- Coolant reservoir of a chiller: at least 1.6 L plus 0.4 L of air, vented; level visible from the front. 1,500 a year.
- Water or glycol, -15 to +35 °C.
- Datum: x from the outlet's axis, y rearward from case front, z from the deck, which starts at y 6.
- Frame opening at y 1 to 3: x -38 to 54, z -2 to 212. Under it a notch for the drain, x 2 to 30, reaches down to z -26. The tank enters from the front.
- Front space: x -64 to 37, z -32 to 230. Neighbouring faces stand at y -52 and slope back 18° above z 142.
- Ports, 24 mm spigots: outlet (0, 30, 23) rearward; return (35, 55, 153) to +x; level switch (0, 192, 139) rearward.
- Filler: 40 mm spigot (0, 160, 203), upward.
- 8 mm spigots: drain (16, -0.5, -16) rearward; supports (35, 144, 128), (35, 176, 178) to +x.
- The outlet valve's lever reaches z 58.

The shape is a sight column in front and a tail through the frame, hollow throughout. Rotational moulding makes that in one piece without seams. HDPE bears glycol and cold, and at 3 mm it is translucent enough to show the level.

The front is 98.5 mm wide and 256 high, with the neighbours' 18° slope. Behind the frame the body is 70 mm wide, which passes the opening and leaves 19 mm on the right for the return's fitting.

The tail's underside starts at z 76 and rises to 113 at the rear. That clears the valve lever and lets the tail drain forward. The drain sits in the front column, below the deck. Inside there is about 2.4 L, so 1.8 L leaves 0.6 L of air.

The mould parts front from back. Most edges have a 5 mm radius, and the knee in the face has 30, so the powder covers them evenly. The inside corner all round the tail's root, where it leaves the front, has a 3 mm radius, since the wall would come out thin at a sharp one. In the frame opening this radius takes 0.4 mm of the 2 mm gap under the tail. All seven openings are cut afterwards, where their fittings are spin welded.

CAD program (FreeCAD, mm):

```python
"""Tank."""

import math
import FreeCAD as App
import Part
from FreeCAD import Vector

X, Y, Z = Vector(1, 0, 0), Vector(0, 1, 0), Vector(0, 0, 1)
SIDES = (-1, 1)
NOSE = 52
SLOPE = 18
DECK_Z = 429
NOSE_KNEE = 571
NOSE_GAP = 0.5
TANK_XS, TANK_ZS, TANK_WALL, TANK_ROUND, TANK_KNEE = (-204, -105.5), (401, 657), 3, 5, 30
TANK_ROOT = 3  # radius of the inside corner round the tail's root
TANK_BODY_WIDE, TANK_ROOF, TANK_YS, TANK_BELLY = 70, 632, (30, 192), (505, 542)  # 0.6 L stays free over the fill, for expansion and what runs back
TANK = Vector(-142, 0, DECK_Z)
NECK = Vector(TANK.x, 160, TANK_ROOF)  # filler
NECK_SPIGOT = 40
BOSS_SPIGOT = 24
TANK_PORTS = [(Vector(TANK.x, TANK_YS[0], 452), Y), (Vector(TANK.x + TANK_BODY_WIDE / 2, 55, 582), X), (Vector(TANK.x, TANK_YS[1], 568), Y)]  # outlet, return, level switch
TANK_DRAIN = Vector(-126, -NOSE_GAP, 413)
SPIGOT_PILOT = 8
TANK_LUGS = [Vector(TANK.x + TANK_BODY_WIDE / 2, NECK.y + s * 16, 582 + s * 25) for s in SIDES]  # supports, by which the tail hangs


def rod(start, way, d, length):
    """A cylinder from a point."""
    return Part.makeCylinder(d / 2, length, start, way)


def prism(points, x, width):
    """A side view, given by its (y, z) corners, extruded along X from x."""
    corners = [Vector(x, y, z) for y, z in points]
    return Part.Face(Part.makePolygon(corners + corners[:1])).extrude(X * width)


def tank_side():
    """Side view of the tank behind its front."""
    (column, tail), roof = TANK_YS, TANK_ROOF - DECK_Z
    return [(-column, 0), (column, 0), (column, TANK_BELLY[0] - DECK_Z), (tail, TANK_BELLY[1] - DECK_Z), (tail, roof), (-column, roof)]


def tank_body():
    """The tank's outer form, larger all round by the root's radius."""
    low, top, knee = (z - DECK_Z for z in (*TANK_ZS, NOSE_KNEE))
    front, back = -NOSE, -NOSE_GAP

    rear = prism(tank_side(), -TANK_BODY_WIDE / 2, TANK_BODY_WIDE)
    rear = rear.makeFillet(TANK_ROUND, [edge for edge in rear.Edges if edge.CenterOfMass.y > 1 - TANK_YS[0]])

    side = [(front, low), (back, low), (back, top), (front + (top - knee) * math.tan(math.radians(SLOPE)), top), (front, knee)]
    body = prism(side, TANK_XS[0] - TANK.x, TANK_XS[1] - TANK_XS[0])
    body = body.makeFillet(TANK_KNEE, [edge for edge in body.Edges if abs(edge.CenterOfMass.z - knee) < 0.01])
    body = body.makeFillet(TANK_ROUND, [edge for edge in body.Edges if edge.Length < 20 or abs(edge.CenterOfMass.z - knee) > 10])
    # front and tail grow apart; shrunk back as one, they have the radius in the corner between them
    body, rear = [piece.Solids[0].makeOffsetShape(TANK_ROOT, 0.0001, inter=True) for piece in (body, rear)]
    return body.fuse(rear).removeSplitter().Solids[0]


def moulded_tank():
    grown = tank_body()
    outer, room = [grown.makeOffsetShape(-TANK_ROOT - depth, 0.0001, inter=True) for depth in (0, TANK_WALL)]
    return outer.cut(room)


moulding = moulded_tank()
drills = [rod(NECK - TANK, -Z, NECK_SPIGOT, TANK_WALL)]
for place, way in TANK_PORTS:
    drills.append(rod(place - TANK, -way, BOSS_SPIGOT, TANK_WALL))
drills.append(rod(TANK_DRAIN - TANK, -Y, SPIGOT_PILOT, TANK_WALL))
for lug in TANK_LUGS:
    drills.append(rod(lug - TANK, -X, SPIGOT_PILOT, TANK_WALL))

result = moulding.cut(drills)
Part.show(result)
```
